This plate closes the underside of a double-walled gun cabinet, which is welded up and then dipped in a phosphate bath. Sizes are from the cabinet's centre line (x) and its outer front face (y).
- It fits inside a folded wrapper: side faces at x = ±247 mm, front face at y = 3 mm, inside bends of 3 mm radius. The back's inner face is at y = 397 mm.
- Two anchor tubes, 20 mm outside, pass through at x = ±150, y = 321 mm and end flush with the underside.
- It closes the bore of an 18 mm square pivot block at x = 185, y = 12 mm.
- The hollow walls must fill and empty in the bath. They are 34.5 mm wide at sides and back. Each front corner has its own space, at least 44 mm wide, from y = 6 to 59 mm.
- It carries the cabinet, about 135 kg, on a house floor.
- 2,000 a year.

A flat plate does all of this with four vents in the top plate, so I laser cut it from the same 3 mm S235 as the outer walls; equal thickness makes the seams easy to weld and grind. It is 494 x 394 mm. The two front corners get a 3 mm radius to sit in the wrapper's bends, and the back corners stay square.

The anchor holes are 20.4 mm, which lets the 20 mm tubes slide through and be welded from below.

For the bath I add four 10 mm drains at x = ±230 mm. Two are at y = 380 mm, in the hollow behind the liner, and two at y = 30 mm, because the front corners are spaces of their own and would otherwise hold liquid. These drains alone don't fill the hollows: dipped upright, the cabinet traps air above the highest openings in its inner walls, and about the top 140 mm of the side and back hollows and 190 mm of the lock-side corner stay dry. So I ask the top plate's designer for four 5 mm vents at the same x and y as the drains, which is enough for air. After coating they are closed with 4.8 mm steel blind rivets, because the front two would let a tool reach the ends of the side bolts and the gun space. There is no hole at the pivot block, so the plate closes its bore. Phosphate and powder follow after welding.

The model, in CadQuery:

```python
"""Bottom. The baths reach the hollow walls through the drains, and run out of them again."""

import cadquery as cq

WIDTH = 500
DEPTH = 400
SKIN = 3
THIN = 1.5
INNER_W = 422
CAVITY = (WIDTH - INNER_W) / 2 - SKIN - THIN
INNER_BACK = DEPTH - SKIN - CAVITY - THIN
SLEEVE_D = 20
FLOOR_ANCHORS = [(x, INNER_BACK - 40) for x in (-150, 150)]
DRAIN_D, DRAINS = 10, [(x, y) for x in (-230, 230) for y in (30, 380)]
PLAY = 0.4


def make_top():
    return (
        cq.Workplane("XY")
        .box(WIDTH - 2 * SKIN, DEPTH - 2 * SKIN, SKIN, centered=(True, False, False))
        .translate((0, SKIN, 0))
        .edges("|Z and <Y")
        .fillet(SKIN)
    )


bottom = (
    make_top()
    .cut(cq.Workplane("XY").pushPoints(FLOOR_ANCHORS).circle((SLEEVE_D + PLAY) / 2).extrude(SKIN))
    .cut(cq.Workplane("XY").pushPoints(DRAINS).circle(DRAIN_D / 2).extrude(SKIN))
)

result = bottom
```
